A crusher's apron swings on an axle while the rods that hold it move in a straight line. This small part sits between the two, on the pin of each rod's fork, and runs in a slot in the apron's rib.

From the pin's centre: the pin is 35.8 mm in diameter and the fork's cheeks are 44 mm apart. The rib between them is 40 mm thick. Its slot is 52.3 mm high, measured along the rod, and long enough for a part up to 60 mm long plus its travel.

When tramp iron drives the apron back, the rod presses on the slot with 81 kN. At the same time the part turns on its pin by about atan(70 / 255) = 15°. Over all gap settings and this yield it slides up to 38 mm. Stone dust gets everywhere. Each machine has six of these; plan for 600 a year.

A bare round pin would touch the slot along a line and soon dent it under 81 kN. A block with flat faces spreads that load, and turns on the pin as the apron swings.

It is 60 mm long, the most the slot allows, so the pressure on the 40 mm rib is 81,000 / (60 x 40) = 34 MPa. The height of 52 mm leaves 0.3 mm of play in the slot. The width of 43 mm leaves 1 mm between the fork's cheeks. In the 36 mm bore the pressure is 81,000 / (36 x 43) = 52 MPa, with 8 mm of metal left between the bore and each sliding face.

Both rib and pin are steel, so the block is aluminium bronze, CuAl10, which carries these pressures and slides on steel without seizing. It is sawn from flat bar. Only the two sliding faces and the bore need accuracy, so those are milled and bored.

CAD program (CadQuery, mm):

```python
"""Slide block."""

import cadquery as cq

APRON_RIB_T = 40
FORK_PIN = 36
FORK_GAP = APRON_RIB_T + 4
SLIDE_BLOCK = (60, 52, FORK_GAP - 1)

result = (
    cq.Workplane("XY")
    .rect(*SLIDE_BLOCK[:2])
    .circle(FORK_PIN / 2)
    .extrude(SLIDE_BLOCK[2])
)
```
